Lower cover for the door half of a round delivery robot; 3,000 a year. Datum: robot axis and floor, door toward −y.
- It meets the other half at y 0 and must stay aligned with it. At the +x end that half's tab reaches 6 mm behind this one, at heights 144 to 164.
- Base plate: underside at 82 mm, 8 mm thick, radius 236; notched behind the contacts (92 mm wide, back to y −211) and over the lugs' roots (23 mm wide, from 7 mm beyond each screw toward −y); M5 screws from below at (±62, −210) and (±185, −116).
- Light ring: sits on the rim at 212 mm, with a spigot of radius 246.9 reaching 4 mm down inside.
- Dock contacts at x 0, heights 90 and 120: strips 10 mm wide, exposed over 34 mm, screwed from inside at x ±28.
- Range sensors, 12 mm diameter, at x 0, heights 68 and 158.
- Switch, 19 mm, and socket, 16 mm, at height 188, 74 and 84 degrees round from the door toward +x.
- Tyres reach radius 223; stay within radius 280 and at least 25 mm off the floor.
- Feet and luggage push with 30 N.

A curved half-ring with this many seats is a moulding: ABS with a 3 mm wall, which takes knocks from feet and luggage.

The outside is a 250 mm radius, so the inside at 247 receives the ring's spigot with a 0.1 mm glue line. Below 140 mm the wall tucks in on one arc to 229 mm radius, ending 28 mm off the floor, where toes and sills come. It still clears the tyres.

Four lugs, 20 mm wide, slide under the base plate and take the M5 screws. A tab at one end of the half reaches 6 mm past the seam, behind the neighbouring half, and keeps the faces level. Its root runs on at one slope to y −31, where it disappears into the wall. Ended at y −26, it would leave a 0.4 mm step that hooks the core as the mould opens.

Lugs, sensor seats, contact bosses and the two 42 × 11 mm contact slots all run along y, so they release as the mould opens that way. The lugs' upright screw holes and the two switch holes in the flank do not. They are drilled afterwards in a jig, which saves slides in the tool.

The model, in build123d:

```python
"""Front skirt."""

from functools import cache
from math import cos, radians, sin, sqrt, tan
from build123d import *

WALL = 3
SEAM = 0.3  # each cover stands this far back from a joint line
BOND = 0.1  # glue line
DRAFT, LEAST_DRAFT = 1, 0.6
FAR = 300  # beyond the robot's radius
BASE_R = 250
SKIRT_LOW, SKIRT_FULL = (229, 28), 140  # (radius, height), and where it reaches BASE_R
RING_Z = 212
SONAR_D = 12
SKIRT_SONAR_Z, CONTACT_Z, CONTACT_SLOT = (68, 158), (90, 120), (42, 11)  # openings in each skirt half
SWITCH_Z, POWER_ANGLE, POWER_D, SOCKET_ANGLE, SOCKET_D = 188, 74, 19, 84, 16  # on the right flank
BASE_Z = 82
BASE_T = 8
SKIRT_LUGS, LUG_W, LUG_LAND = [(62, -210), (185, -116)], 20, 7
WELL_X = 95
WELL_Y = 210
WELL_Z = BASE_Z + BASE_T / 2
WELL_D = 10
CONTACT_DEPTH = 13
CONTACT_SCREW_X = 28
SIDES = (-1, 1)


def polar(r, angle):
    """A place in plan; angles count from the door's middle toward +x."""
    return r * sin(radians(angle)), -r * cos(radians(angle))


def both_sides(points):
    return [(side * p[0], *p[1:]) for side in SIDES for p in points]


def level(z):
    return Plane.XY.offset(z)


def across(y):
    """The x-z plane at y; it faces the door."""
    return Plane.XZ.offset(-y)


def block(x=(-FAR, FAR), y=(-FAR, FAR), z=(0, 1000)):
    return Solid.make_box(x[1] - x[0], y[1] - y[0], z[1] - z[0], Plane((x[0], y[0], z[0])))


def prism(plane, outline, amount, both=False):
    with BuildPart() as body:
        with BuildSketch(plane):
            Polygon(*outline, align=None)
        extrude(amount=amount, dir=plane.z_dir, both=both)
    return body.part


def peg(at, way, d, length, draft=DRAFT):
    """A drafted boss or core pin: d across at its start, growing along its way."""
    return Solid.make_cone(d / 2, d / 2 + length * tan(radians(draft)), length, Plane(at, z_dir=way))


def rod(at, way, d, length):
    return Solid.make_cylinder(d / 2, length, Plane(at, z_dir=way))


def skirt_r(z):
    """The skirt's radius: one arc that tucks it under."""
    tuck = BASE_R - SKIRT_LOW[0]
    arc = ((SKIRT_FULL - SKIRT_LOW[1]) ** 2 + tuck**2) / (2 * tuck)
    return BASE_R - arc + sqrt(arc**2 - max(SKIRT_FULL - z, 0) ** 2)


@cache
def bowl(inset):
    at = lambda z: (skirt_r(z) - inset, z)
    low, high = SKIRT_LOW[1] - 5, RING_Z + 5
    with BuildPart() as body:
        with BuildSketch(Plane.XZ):
            with BuildLine():
                ThreePointArc(at(low), at(SKIRT_FULL / 2), at(SKIRT_FULL))
                Polyline(at(SKIRT_FULL), at(high), (0, high), (0, low), at(low))
            make_face()
        revolve(axis=Axis.Z)
    return body.part


def skirt_sonars():
    return [(0, -skirt_r(z) + 1.5, z) for z in SKIRT_SONAR_Z]


def sonar_bore(at, inward):
    """A seat for a range sensor, and a drafted lead-in behind it."""
    at, way = Vector(at), Vector(0, inward, 0)
    return [rod(at - way * 6, way, SONAR_D + BOND, 8.5), peg(at + way * 2.5, way, SONAR_D + BOND, 8)]


@cache
def skirt_half(inset, pocket):
    with BuildPart() as body:
        add(bowl(inset))
        if pocket:  # screw wells of the other half; this one has none
            add([peg((side * WELL_X, inset - WELL_Y - WALL, WELL_Z), (0, -1, 0), WELL_D + 1.4 * inset, 40) for side in SIDES], mode=Mode.SUBTRACT)
    return body.part


@cache
def skirt_moulding(pocket):
    with BuildPart() as fittings:
        for x, y in both_sides(SKIRT_LUGS):
            for reach in (-10, 60):
                grow = 2 * (reach - LUG_LAND / 2) * tan(radians(LEAST_DRAFT))
                with BuildSketch(across(y - reach)):
                    with Locations((x, BASE_Z - WALL / 2)):
                        Rectangle(LUG_W + grow, WALL + grow)
            loft(ruled=True)
        for z in CONTACT_Z:
            add([peg((side * CONTACT_SCREW_X, CONTACT_DEPTH - skirt_r(z), z), (0, -1, 0), 6.5, 14) for side in SIDES])
        for x, y, z in skirt_sonars():
            add(peg((x, y + 9, z), (0, -1, 0), SONAR_D + 4, 12))
        add(bowl(WALL / 3), mode=Mode.INTERSECT)
    with BuildPart() as skirt:
        add(skirt_half(0, pocket))
        add(block(y=(-FAR, -SEAM), z=(SKIRT_LOW[1] + SEAM, RING_Z)), mode=Mode.INTERSECT)
        add(skirt_half(WALL, pocket), mode=Mode.SUBTRACT)
        add(fittings.part)
        inner = BASE_R - WALL - 0.2
        lap = prism(level(SKIRT_FULL), [(-inner + 0.2, 6), (-inner + 1.2, 6), (-inner + 1.66, -31), (-inner - 1, -31), (-inner - 1, -SEAM), (-inner, -SEAM)], 30)  # its root runs out in the wall, clear of the core
        add(lap & prism(Plane.YZ, [(y, SKIRT_FULL + z) for y, z in ((6, 4.6), (6, 23.4), (-31, 24.1), (-31, 3.9))], -FAR))  # laps behind the other half
        for z in CONTACT_Z:
            with BuildSketch(across(8 - skirt_r(z))):
                with Locations((0, z)):
                    SlotOverall(*CONTACT_SLOT)
            extrude(amount=12, mode=Mode.SUBTRACT)
            add([peg((side * CONTACT_SCREW_X, CONTACT_DEPTH - skirt_r(z), z), (0, -1, 0), 2.4, 9.2, -LEAST_DRAFT) for side in SIDES], mode=Mode.SUBTRACT)
        add([bore for at in skirt_sonars() for bore in sonar_bore(at, 1)], mode=Mode.SUBTRACT)
    return skirt.part


def lug_holes():
    return [rod((x, y, BASE_Z - 5), (0, 0, 1), 5.5, 6) for x, y in both_sides(SKIRT_LUGS)]


def flank(angle, r=BASE_R, z=SWITCH_Z):
    """On the outside of the skirt or the body, facing outward."""
    return Plane((*polar(r, angle), z), (0, 0, 1), (*polar(1, angle), 0))


drilled = True

with BuildPart() as skirt:
    add(skirt_moulding(False))
    if drilled:
        add(lug_holes(), mode=Mode.SUBTRACT)
        for angle, d in ((POWER_ANGLE, POWER_D), (SOCKET_ANGLE, SOCKET_D)):
            with Locations(flank(angle)):
                Hole(d / 2 + 0.25, 6)

result = skirt.part
```
